An embroidery frame swings between two uprights, and this part keeps them apart at each pivot. All sizes are from the pivot axis or from the side bar's outer face.

- The side bar is 15 mm thick and 24 wide. An M6 x 60 screw passes through it from inside, with its head on the inner face.
- The upright is also 15 thick and 24 wide, its end rounded about the axis. A 1.6 washer and a knob follow, and the knob needs 6 of thread.
- Other knobs stand 16.6 out of the side bar, 84 to 144 from the axis. They must pass the upright with at least 3 to spare.
- The screw must stay fast in the side bar while the frame turns over, and must be fixed without tools.
- Clamped with 1,090 N, the joint must hold 1.5 N m at each side by friction.

Two per stand, 6,000 a year.

The passing knobs need at least 19.6 of thickness, and the screw's length allows 22.4, so I take 21. That leaves 4.4 beside the knobs and 7.4 of thread for the clamping knob.

Beech on beech gives the friction: 1,090 N x 0.4 x 7 mm = 3 N m, twice the need. The faces must be parallel and free of wax.

To keep the screw fast, the block doubles as a lock nut. A ribbed M6 insert is pressed into a hole 9 across and 13 deep on the upright's side; the rest of the bore is 6.5. The user spins the block down the screw until it locks against the side bar. The square shape, 26 across with 4 mm corners, gives fingers a hold and leaves 8.5 of wood round the insert.

Blocks are sliced from moulded square bar, faced, drilled, chamfered by 1.5 and drum sanded.

CAD program (CadQuery, mm):

```python
"""Spacer. The face with the insert lies on z = 0, toward the upright."""

import cadquery as cq

HOLE_D = 6.5  # clearance for M6
SPACER_W, SPACER_T, SPACER_R = 26, 21, 4
CHAMFER = 1.5  # round both faces
INSERT_HOLE_D, INSERT_HOLE_DEPTH = 9, 13  # grips a ribbed M6 insert

spacer = (
    cq.Workplane("XY")
    .rect(SPACER_W, SPACER_W)
    .extrude(-SPACER_T)
    .edges("|Z")
    .fillet(SPACER_R)
    .faces("|Z")
    .edges()
    .chamfer(CHAMFER)
    .faces(">Z")
    .workplane()
    .cboreHole(HOLE_D, INSERT_HOLE_D, INSERT_HOLE_DEPTH)
)

result = spacer
```
